A lip seal sits on a step at the end of an air piston, and something must keep it from sliding off. The piston is already in its bore when this part goes on, up to 30 mm down, pushed straight in from the open end.

- The piston ends in a plain spigot, 7 across and 2 long, of 303 stainless, with a 0.3 chamfer at its tip.
- The spigot stands on a flat shoulder, 12.8 across inside its chamfer.
- The seal's holding sleeve surrounds the shoulder and is 14.8 across. The part must overlap it.
- The seal's moving lip begins at about 16.6 across and must stay free. The bore is 18.
- Load: the seal's drag, a few newtons, in steady cycling. Air pressure pushes the seal the other way.
- Air must reach the seal past the part.
- No thread, groove or turning tool can be used at that depth.
- 24,000 a year.

With only a straight push available, the part has to lock itself. Six claws lean outward at 25° and bite into the plain spigot. Their tips are bent to a circle of 6.8, so each is sprung by 0.1. Pushing on slides them along; pulling off digs them in.

The ring is 15.6 across. It covers the seal's 14.8 sleeve and stays 0.5 inside the lip. Its window is 11.8 across, so the ring still rests on the 12.8 shoulder. Air reaches the seal round the ring's rim. The claws rise about 1.1, within the spigot's 2.

Strip of 301 spring steel, 0.3 thick, is enough for a few newtons and doesn't rust in moist air. A progressive die punches the window, forms the claws and blanks the ring, which suits 24,000 a year. The claws mark the spigot, so a removed nut is replaced with a new one.

The model, in build123d:

```python
"""Push nut."""

import math
from build123d import *

spigot_d = 7
push_nut_d, push_nut_t, push_nut_window_d, claws = 15.6, 0.3, 11.8, 6
claw_w, claw_root, claw_angle, claw_bend_r, claw_bite = 2.8, 5.5, 25, 1.2, 0.1  # free sizes


def claw_leg():
    """The straight length of a claw, whose lower edge bites into the spigot."""
    a = math.radians(claw_angle)
    return (claw_root - (claw_bend_r + push_nut_t) * math.sin(a) - spigot_d / 2 + claw_bite) / math.cos(a)


with BuildPart() as claw:
    with BuildSketch(Plane.XZ):
        with BuildLine():
            Line((push_nut_window_d / 2, push_nut_t / 2), (claw_root, push_nut_t / 2))
            bend = JernArc((claw_root, push_nut_t / 2), (-1, 0), claw_bend_r + push_nut_t / 2, -claw_angle)
            Line(bend @ 1, bend @ 1 + (bend % 1) * claw_leg())
        trace(line_width=push_nut_t)
    extrude(amount=claw_w / 2, both=True)
with BuildPart() as nut:
    with BuildSketch():
        Circle(push_nut_d / 2)
        Circle(push_nut_window_d / 2, mode=Mode.SUBTRACT)
    extrude(amount=push_nut_t)
    with PolarLocations(0, claws):
        add(claw.part)

result = nut.part
```
